- Holds a loose bowl central on a kitchen scale and lets it lift straight off.
- Datum: the plane of the bowl's floor, on its axis.
- Bowl, outside: flat to 33 mm radius, then an arc of 90 mm radius through 28°, 2 mm straight, and an arc of 38 mm radius through 41°. Its lip starts about 42 mm up. Inside 27 mm radius its floor is raised 2.8 to 3 mm.
- Support: a platform 20 mm wide from front to back, under the centre, with M3 screw holes at x ±24.
- Load: 5 kg, which may lie 50 mm in front of or behind the centre.
- Damp cloth, food splashes.
- Annual quantity: 50,000.

Four arms centre the bowl and hide little of it. The cradle is a cross of 1.5 mm stainless 430, blanked and curved in a progressive die, then polished.

The arms are 20 mm wide and follow the bowl's flank with 0.3 mm of play, so it drops in and lifts out freely. Their round ends stop about 36 mm up, below the lip.

The front and rear arms stand out from a narrow platform. With 5 kg at 50 mm, a plain arm would see 49 × 40/7.5 = 261 MPa at the platform's edge, about where annealed 430 yields. I let the arms run into each other with 20 mm radii. The peak then moves outward and falls to about 157 MPa.

Two 3.4 mm holes take the screws, whose heads fit under the bowl's raised floor.

The model, in FreeCAD:

```python
"""Cradle. Its four arms follow the bowl and keep it central. Origin on the bowl's floor."""

import math

import FreeCAD as App
import Part
from FreeCAD import Vector

M3_CLEAR = 3.4
BOWL_FLOOR, BOWL_BELLY, BOWL_CONE, BOWL_SHOULDER = 33, (90, 28), 2, (38, 41)  # outside; arcs as radius and sweep
CRADLE_T, ARM_W, ARM_GAP, ARM_SWEEP = 1.5, 20, 0.3, 35
ARM_ROOT_R = 20  # the arms widen into each other under the bowl's floor
PLATFORM_SCREW_X = 24


def on_arc(centre, radius, angle):
    """The point of an arc in XZ, with the angle counted from the arc's lowest point."""
    a = math.radians(angle)
    return centre + Vector(radius * math.sin(a), 0, -radius * math.cos(a))


belly_r, belly_end = BOWL_BELLY
shoulder_r = BOWL_SHOULDER[0]
arm_end = belly_end + ARM_SWEEP
shoulder_mid = belly_end + ARM_SWEEP / 2

belly = Vector(BOWL_FLOOR, 0, belly_r)
slope = math.radians(belly_end)
shoulder = on_arc(belly, belly_r - shoulder_r, belly_end) + Vector(
    BOWL_CONE * math.cos(slope), 0, BOWL_CONE * math.sin(slope)
)

# The arm's outer face, then back along the bowl
outer = [
    Vector(-ARM_GAP, 0, -CRADLE_T),
    Vector(BOWL_FLOOR, 0, -CRADLE_T),
    on_arc(belly, belly_r + CRADLE_T, belly_end),
    on_arc(shoulder, shoulder_r + CRADLE_T, belly_end),
    on_arc(shoulder, shoulder_r + CRADLE_T, arm_end),
]
inner = [
    on_arc(shoulder, shoulder_r, arm_end),
    on_arc(shoulder, shoulder_r, belly_end),
    on_arc(belly, belly_r, belly_end),
    Vector(BOWL_FLOOR, 0, 0),
    Vector(-ARM_GAP, 0, 0),
]
profile = Part.Wire([
    Part.makeLine(outer[0], outer[1]),
    Part.Arc(outer[1], on_arc(belly, belly_r + CRADLE_T, belly_end / 2), outer[2]).toShape(),
    Part.makeLine(outer[2], outer[3]),
    Part.Arc(outer[3], on_arc(shoulder, shoulder_r + CRADLE_T, shoulder_mid), outer[4]).toShape(),
    Part.makeLine(outer[4], inner[0]),
    Part.Arc(inner[0], on_arc(shoulder, shoulder_r, shoulder_mid), inner[1]).toShape(),
    Part.makeLine(inner[1], inner[2]),
    Part.Arc(inner[2], on_arc(belly, belly_r, belly_end / 2), inner[3]).toShape(),
    Part.makeLine(inner[3], inner[4]),
    Part.makeLine(inner[4], outer[0]),
])
arm = Part.Face(profile).translated(Vector(0, -ARM_W / 2, 0)).extrude(Vector(0, ARM_W, 0))

# Round tip, square to the arm's end
end = on_arc(shoulder, shoulder_r, arm_end)
way = math.radians(arm_end)
left = end + Vector(0, -ARM_W / 2, 0)
right = end + Vector(0, ARM_W / 2, 0)
top = end + Vector(math.cos(way), 0, math.sin(way)) * (ARM_W / 2)
half_disc = Part.Face(Part.Wire([Part.Arc(left, top, right).toShape(), Part.makeLine(right, left)]))
tip = half_disc.extrude(Vector(math.sin(way), 0, -math.cos(way)) * CRADLE_T)
arm = arm.fuse(tip).removeSplitter().translated(Vector(ARM_GAP, 0, 0))

cradle = arm.multiFuse(
    [arm.rotated(Vector(0, 0, 0), Vector(0, 0, 1), angle) for angle in (90, 180, 270)]
).removeSplitter()

roots = [e for e in cradle.Edges if abs(e.tangentAt(e.FirstParameter).z) > 0.999]
cradle = cradle.makeFillet(ARM_ROOT_R, roots)
for x in (-PLATFORM_SCREW_X, PLATFORM_SCREW_X):
    cradle = cradle.cut(Part.makeCylinder(M3_CLEAR / 2, 4 * CRADLE_T, Vector(x, 0, -2 * CRADLE_T)))

result = cradle
Part.show(result)
```
